- One wall of the box that guides a robot's vertical ram.
- Datum: ram axis and box mid-height; x rearward, z up. The inner face lies 105.5 from the ram axis.
- Inside: two guide blocks at x 0, z ±124, each 105 long, M6 threads 50 high x 35 wide.
- Back plate at x 128.5: M8 at z -183, -148, 142, 182; 8 mm dowels at z -118 and 117.
- Front plate at x -99.5: M8 at z ±57.5 and ±172.5; dowel at z 0, in a hole 11 deep in that plate.
- Buffer block inside at x -44, z -116: four M8, 18 x 24 apart, round a dowel. It takes 8 kN upward.
- Outside: cable channel, M6 at x ±68, z 102 and 147.
- Inside: two switches near x 40, z -163 and 142, on M3 screws.
- A 7 mm cable and an 8 mm air hose pass at x 85, z 47.
- Ram blocks push outward with about 2 kN. 50 a year.

This wall sets the ram square to the bridge, so its edges matter as much as its face. I laser-cut it from 20 mm S235 plate, face it to 19 mm and grind the two long edges square. The M8 screws and 8 mm dowels enter those edges at mid-thickness, with 5.5 mm of steel on either side; a 12 mm plate would leave 2 mm.

The plate is 228 mm deep, filling the space between front and back plates, and 400 mm high, so the blocks' outer ends at ±176 are fully backed. Two rear dowels 235 mm apart hold it upright. The dowel holes in the edges are 14 deep. The rear ones take half of a 24 mm pin; the front pin is pressed to the bottom and stands out 10 mm, as the front plate's hole is only 11 deep.

Screws for the guide blocks and the buffer block go in from outside and are counterbored. A dowel through the plate helps locate the buffer block against its 8 kN. A 40 mm hole passes the cable and the hose with a grommet.

The part in CadQuery (millimetres):

```python
"""Left side plate. x runs rearward from the ram's axis, y up from the box's mid-height (the brief's z), and z from the outer face toward the ram."""

import cadquery as cq

PLATE = 19  # 20 mm plate, machined on both faces
SEAT_STOCK = 4.5  # is machined off each seat, pad and foot once its weldment is stress-relieved and straightened
SEAT = 12 - SEAT_STOCK
PITCH = {3: 0.5, 8: 1.25}
CLEAR = {6: 6.6, 8: 9}
COUNTERBORE = {6: (11, 6.5), 8: (15, 8.5)}  # diameter, depth
DOWEL, DOWEL_L = 8, 24
DOWEL_DEPTH = DOWEL_L / 2 + 2
GUIDE_H = 40
BLOCK_HOLES = [(x, y) for x in (-25, 25) for y in (-17.5, 17.5)]
BRIDGE_FACE = 1430
BUFFER_L = 40
Z_RANGE = (-20, 880)
RAM_Y = 1235
BOX_Z, BOX_H, BOX_DEPTH = 2378, 400, 228
BOX_BOTTOM = BOX_Z - BOX_H / 2
BACK_REAR = BRIDGE_FACE - SEAT - GUIDE_H
BACK_FACE = BACK_REAR - PLATE
FRONT_REAR = BACK_FACE - BOX_DEPTH
REAR_SCREWS, REAR_DOWELS = (2195, 2230, 2520, 2560), (2260, 2495)  # a driver reaches the screws under and over the bridge
FRONT_SCREWS, FRONT_DOWEL = [BOX_Z + 115 * k for k in (-1.5, -0.5, 0.5, 1.5)], 2378
Z_BLOCKS = (BOX_Z - 124, BOX_Z + 124)
SIDE_WAY, SIDE_WAY_D = (1320, 2425), 40  # cable hole in the side plate
LUG_H = 40
LUG_Y = 1191
LUG_SCREWS = [(y, z) for y in (-9, 9) for z in (-12, 12)]  # round a dowel
DOG_L = 64
DOG_OFF = 40
STOP_DOG_Z = 1290
LUG_SEAT = STOP_DOG_Z + DOG_L / 2 + Z_RANGE[1] + BUFFER_L
LUG_MIDDLE = LUG_SEAT + LUG_H / 2
SENSOR_SCREWS = [(-6, -5.5), (-6, 5.5)]
Z_SENSORS = (2215, 2520)
CHANNEL_SCREWS, CHANNEL_SCREW_Y = (2480, 2525), 68


def on_side(y, z):
    return y - RAM_Y, z - BOX_Z


def on_outer(y, z):
    """A point on the outer face's plane, whose x runs up the box and whose y runs to the rear."""
    return z - BOX_Z, y - RAM_Y


def drilled(body, plane, points, d, depth=None):
    return body.copyWorkplane(cq.Workplane(plane)).pushPoints(points).hole(d, depth)


def blind_tapped(body, plane, points, d, depth):
    body = drilled(body, plane, points, d, depth)
    return drilled(body, plane, points, d - PITCH[d], depth + 3 * PITCH[d])


def counterbored(body, plane, points, d):
    return body.copyWorkplane(cq.Workplane(plane)).pushPoints(points).cboreHole(CLEAR[d], *COUNTERBORE[d])


outer = cq.Plane(origin=(0, 0, 0), xDir=(0, 1, 0), normal=(0, 0, -1))
inner = cq.Plane(origin=(0, 0, PLATE), xDir=(1, 0, 0), normal=(0, 0, 1))
rear = cq.Plane(origin=(BACK_FACE - RAM_Y, 0, PLATE / 2), xDir=(0, 1, 0), normal=(1, 0, 0))
front = cq.Plane(origin=(FRONT_REAR - RAM_Y, 0, PLATE / 2), xDir=(0, 1, 0), normal=(-1, 0, 0))

plate = cq.Workplane("XY", origin=(*on_side(FRONT_REAR, BOX_BOTTOM), 0)).box(BOX_DEPTH, BOX_H, PLATE, centered=False)

plate = counterbored(plate, outer, [on_outer(RAM_Y + y, z + s) for z in Z_BLOCKS for s, y in BLOCK_HOLES], 6)
plate = counterbored(plate, outer, [on_outer(LUG_Y + y, LUG_MIDDLE + z) for y, z in LUG_SCREWS], 8)
plate = drilled(plate, inner, [on_side(LUG_Y, LUG_MIDDLE)], DOWEL)
plate = drilled(plate, inner, [on_side(*SIDE_WAY)], SIDE_WAY_D)

for edge, screws, dowels in ((rear, REAR_SCREWS, REAR_DOWELS), (front, FRONT_SCREWS, [FRONT_DOWEL])):
    plate = blind_tapped(plate, edge, [(z - BOX_Z, 0) for z in screws], 8, 17)
    plate = drilled(plate, edge, [(z - BOX_Z, 0) for z in dowels], DOWEL, DOWEL_DEPTH)

plate = drilled(plate, inner, [on_side(RAM_Y + s * CHANNEL_SCREW_Y, z) for s in (-1, 1) for z in CHANNEL_SCREWS], 6)
plate = blind_tapped(
    plate,
    inner,
    [on_side(RAM_Y + DOG_OFF + y, z + s * way) for z, way in zip(Z_SENSORS, (-1, 1)) for s, y in SENSOR_SCREWS],
    3,
    8,
)

result = plate
```
